Inside a robot's forearm, torque of up to 108 N m at 2,200 rpm has to travel from a gear at the elbow to a reducer more than a metre away, while a second shaft, 38 mm across, turns at another speed through the middle of this part. With the stop shoulder in the gear's hub as zero, that hub grips from 0 to 67 mm in a bore of 59.96 mm, and the reducer's hub takes the other end from 1,090 mm to its own shoulder at 1,155.3 mm, in a sliding bore of 60.02 mm; both have 6 mm keyways, and the hubs' bearings carry the shaft. The casting round it is nowhere narrower than 96 mm, and 300 are needed a year.

Both hubs ask for 60 mm and another shaft needs the centre, so stock tube fits: 60 × 44 mm in 42CrMo4. It comes ground outside. That leaves sawing to length and milling two keyseats, with no turning over a metre of slender work.

The 44 mm bore gives the inner shaft 3 mm all round. At 1,155 mm long the tube rests on the gear's shoulder and stays 0.3 mm off the reducer's. That gap is too small to keep it from being wedged between them: the general tolerance at this length is ±1.2 mm, for the tube and again for the casting that sets the shoulders apart. So the tube must be sawn 3 mm shorter than drawn, to 1,152 +0/−1 mm. The keyseats keep their places from the gear's end, and the far one still stops at least 3 mm short of the tube's end.

The keys are 6 × 6 × 36 mm, smaller than usual for this diameter. They sink 3.5 mm and leave 4.5 mm of the 8 mm wall. At peak each takes 3.6 kN, about 34 MPa on the seat's side.

Torsion is only 3.6 MPa, and the tube twists by 0.1°. Supported at its ends, about 1.07 m apart, it would whirl near 7,900 rpm, far above its running speed.

The part in FreeCAD (millimetres):

```python
"""Roll shaft, along Z. The stop shoulder in the gear's hub, zero in the text above, lies at Z = -215."""

import FreeCAD as App
import Part
from FreeCAD import Vector

KEY = 6
KEY_SUNK = 3.5
LONG_KEY = 36
X = Vector(1, 0, 0)
Z = Vector(0, 0, 1)


def keyseat(shaft, middle, length):
    """A closed seat for a parallel key, on the +X side of a shaft that lies along Z."""
    floor = shaft / 2 - KEY_SUNK
    r = KEY / 2
    low = middle - length / 2 + r
    high = middle + length / 2 - r
    a = Vector(floor, -r, low)
    b = Vector(floor, r, low)
    c = Vector(floor, r, high)
    d = Vector(floor, -r, high)
    slot = Part.Wire([
        Part.Arc(a, Vector(floor, 0, low - r), b).toShape(),
        Part.LineSegment(b, c).toShape(),
        Part.Arc(c, Vector(floor, 0, high + r), d).toShape(),
        Part.LineSegment(d, a).toShape(),
    ])
    return Part.Face(slot).extrude(X * KEY)


ROLL_D = 60
BORE_D = 44
BOTTOM = -215
TOP = 940

base = Vector(0, 0, BOTTOM)
outside = Part.makeCylinder(ROLL_D / 2, TOP - BOTTOM, base, Z)
inside = Part.makeCylinder(BORE_D / 2, TOP - BOTTOM, base, Z)

part = outside.cut(inside)
for middle in (-180, 915):
    part = part.cut(keyseat(ROLL_D, middle, LONG_KEY))

result = part.removeSplitter()
Part.show(result)
```
